On a snare drum's side, this part carries the lever mechanism that tightens the wires. The datum is the lever's pivot on the drum's surface (radius 176.2 mm), with x round the drum, y up and z outward. M4 screws enter the drum at x ±25.5, y −26 and at x −25.5, y 28. A lever and a link, each 1.9 mm thick, turn below the part, with rivet heads under them, and need z 1.5 to 7.15. The lever's rivet has a 3 mm tail. Above the part runs a slide, guided by two 4.2 mm shoulders, at y 27.2 and −15 when shut, which rise 0.3 mm as the lever passes dead centre and then go down to 11.5 mm below these places. The lever has to stop at both ends: shut, its edge lies along y −18 from x −18 to −14; open, along y −18 from x 11 to 17. Cords pull 105 N downward at z 10.4. One goes on each of 10,000 drums a year.

I need a flat deck above the lever, firm feet and two stops, and one bent strip can give all of them. It is 1.9 mm S355 steel, blanked with its slots, formed and chromed.

The deck is 20 mm wide and lies 7.2 mm above the drum, just over the lever. Two slots, 4.4 mm wide, guide the slide's shoulders, with 0.7 mm to spare at the bottom of the stroke and 0.4 mm at the top, where the lever passes dead centre. The pivot's hole is countersunk so that the rivet's tail is flush under the slide.

The two lower legs stand at x ±16 and their upper edges at y −18, so they stop the lever without extra parts.

The cords tip the frame with 105 x 10.4 N mm. A third foot at the top holds this with about 20 N over the 54 mm between screws. It is on the −x side, away from the opening lever.

The part in CadQuery (millimetres):

```python
"""Strainer frame."""

from math import asin, cos, radians, sin, sqrt
import cadquery as cq

DRUM_R = 176.2
BEND_R = 1.6
PLATE_T = 1.9
PLAY = 0.05
FRAME_Z = 3.3 + 2 * (PLATE_T + PLAY)
FRAME_TOP, DECK_X, FOOT_Y, FOOT_W, FRAME_LEG, FRAME_SCREW, FRAME_END = 34, 10, -26, 16, 16, 25.5, 31.5
STAY_W = 12  # a third foot holds the top of the frame, on the side away from the lever
FEET = [(FRAME_SCREW, FOOT_Y), (-FRAME_SCREW, FOOT_Y), (-FRAME_SCREW, FRAME_TOP - STAY_W / 2)]
STOP_Y = FOOT_Y + FOOT_W / 2  # the frame's legs stop the lever: one when it is shut, the other when it is open
CRANK = 11.5
LINK_L = 16
OVER_CENTRE = 10
THROW = 80
PIVOT_HOLE, TAIL_HOLE, SINK_D = 4.4, 3.1, 4.7
GUIDE_Y = -15


def toggle(angle):
    """The height of the slide's stud, at a crank angle from dead centre."""
    x, y = CRANK * sin(radians(angle)), CRANK * cos(radians(angle))
    return y + sqrt(LINK_L**2 - x**2)


STUD_Y = toggle(-OVER_CENTRE)
STROKE = STUD_Y - toggle(THROW - OVER_CENTRE)


def outline(corners):
    """A face from corners (x, y) or (x, y, radius)."""
    points = [c[:2] for c in corners]
    sketch = cq.Sketch().polygon(points + points[:1])
    for x, y, radius in (c for c in corners if len(c) == 3):
        sketch = sketch.vertices(cq.NearestToPointSelector((x, y, 0))).fillet(radius).reset()
    return sketch


def both_sides(half):
    """Corners on the +x side, followed by their mirror images."""
    return half + [(-c[0], *c[1:]) for c in reversed(half)]


def hat(t, height, leg, screw, end):
    """The upper and lower lines of a bridge whose feet lie on the drum at their screws."""
    lean = asin(screw / DRUM_R)

    def foot(x, rise):
        return x, (DRUM_R + rise - x * sin(lean)) / cos(lean) - DRUM_R

    tip = t / 2 * sin(lean)
    upper = [foot(end + tip, t), (*foot(leg + t / 2, t), BEND_R), (leg + t / 2, height, BEND_R + t)]
    lower = [foot(end - tip, 0), (*foot(leg - t / 2, 0), BEND_R + t), (leg - t / 2, height - t, BEND_R)]
    return both_sides(upper), both_sides(lower)


UPPER, LOWER = hat(PLATE_T, FRAME_Z + PLATE_T, FRAME_LEG, FRAME_SCREW, FRAME_END)

FRAME_SLOTS = [(y - STROKE - 0.6, y + 0.6) for y in (STUD_Y, GUIDE_Y)]


def frame_plan(bar):
    """The frame's deck, with its cross bar and stay running out to x = bar."""
    low, stay = STOP_Y - FOOT_W, FRAME_TOP - STAY_W
    return [(bar, low), (bar, STOP_Y), (DECK_X, STOP_Y, 2), (DECK_X, FRAME_TOP, 6), (-bar, FRAME_TOP), (-bar, stay),
            (-DECK_X, stay, 2), (-DECK_X, STOP_Y, 2), (-bar, STOP_Y), (-bar, low)]


bridge = (
    cq.Workplane("XZ", origin=(0, FOOT_Y, 0))
    .placeSketch(outline(UPPER + LOWER[::-1]))
    .extrude(FOOT_W / 2, both=True)
)
stay = (
    cq.Workplane("XZ", origin=(0, FRAME_TOP, 0))
    .placeSketch(outline([(0, FRAME_Z + PLATE_T), *UPPER[3:], *LOWER[:2:-1], (0, FRAME_Z)]))
    .extrude(STAY_W)
)
deck = (
    cq.Workplane("XY", origin=(0, 0, FRAME_Z))
    .placeSketch(outline(frame_plan(DECK_X + 3)))
    .extrude(PLATE_T)
)
frame = deck.union(bridge).union(stay)

frame = (
    frame.edges()
    .filter(lambda e: abs(e.Length() - PLATE_T) < 0.01 and abs(e.Center().x) > FRAME_END - 0.1)
    .fillet(4)
)

for low, high in FRAME_SLOTS:
    frame = (
        frame.faces(">Z")
        .workplane(origin=(0, (low + high) / 2, 0))
        .slot2D(high - low + PIVOT_HOLE, PIVOT_HOLE, 90)
        .cutBlind(-PLATE_T)
    )

# the countersink takes a rivet's tail flush
frame = frame.faces(">Z").workplane(origin=(0, 0, 0)).cskHole(TAIL_HOLE, SINK_D, 90)

for x, y in FEET:
    lean = asin(x / DRUM_R)
    plane = cq.Plane(
        origin=(x, y, DRUM_R * cos(lean) - DRUM_R),
        xDir=(0, 1, 0),
        normal=(sin(lean), 0, cos(lean)),
    )
    frame = frame.cut(cq.Workplane(plane).circle(4.5 / 2).extrude(3, both=True))

result = frame
```
